- Push button on the stem of an instrument's latching mains switch.
- Stem: 3.3 mm square. Its tip stands 0.5 mm in front of the panel's face when released, and it enters the button by 4 mm.
- Panel: 3 mm thick, opening 17 x 9 mm centred on the stem. The button must not touch it.
- Travel 2.5 mm, force 5 N. Pressed fully, the button must still stand at least 4 mm proud.
- It goes on by hand, without glue or tools, and must not work loose or rattle.
- Indoors, 0 to 45 °C, touched daily.
- 500 a year.

A press fit on a plastic stem has to absorb the tolerance of both parts, so the socket grips by ribs that crush. It is 3.4 mm square with eight small ribs that stand 3.1 mm apart across it, a 0.2 mm squeeze on the stem. A ledge at 4 mm depth stops the stem and takes the 5 N push.

Injection-moulded ABS gives those ribs and a smooth face. The cap is 15.5 x 7.5 mm at its base, 0.75 mm clear of the opening, and 10.5 mm long. It stands 7 mm proud, and 4.5 mm when pressed.

A solid block of this size would sink at the face. Two side pockets and a central bore, 8.5 mm deep, leave walls and face 2 to 2.6 mm thick. Sides taper by 0.6° for release, and the outer edges are rounded by 0.5 mm.

CAD program (CadQuery, mm):

```python
"""Power cap."""

import cadquery as cq

DRAFT = 0.6
POWER_CAP = (15.5, 7.5, 10.5, 2, 2)
CAP_R = 0.5
CAP_SEAT, CAP_PLAY, CAP_GRIP, CAP_LEDGE, RIB_R = 4, 0.1, 0.2, 0.4, 0.4  # the stem crushes eight ribs
STEM = 3.3


def cap(width, height, length, wall, face):
    socket = STEM + CAP_PLAY
    pocket = (width - socket) / 2 - 2 * wall
    rib_span = STEM - CAP_GRIP + 2 * RIB_R
    piece = (
        cq.Workplane("XY")
        .rect(width, height)
        .extrude(length, taper=DRAFT)
        .edges("not <Z")
        .fillet(CAP_R)
    )
    side_ribs = (
        cq.Workplane("XY")
        .rarray(rib_span, STEM / 2, 2, 2)
        .circle(RIB_R)
        .extrude(CAP_SEAT)
    )
    end_ribs = (
        cq.Workplane("XY")
        .rarray(STEM / 2, rib_span, 2, 2)
        .circle(RIB_R)
        .extrude(CAP_SEAT)
    )
    seat = (
        cq.Workplane("XY")
        .rect(socket, socket)
        .extrude(CAP_SEAT)
        .cut(side_ribs)
        .cut(end_ribs)
    )
    core = (
        cq.Workplane("XY")
        .rect(STEM - 2 * CAP_LEDGE, STEM - 2 * CAP_LEDGE)
        .extrude(length - face, taper=DRAFT)
    )
    pockets = (
        cq.Workplane("XY")
        .rarray(socket + 2 * wall + pocket, 1, 2, 1)
        .rect(pocket, height - 2 * wall)
        .extrude(length - face, taper=DRAFT)
    )
    return piece.cut(seat).cut(core).cut(pockets)


result = cap(*POWER_CAP)
```
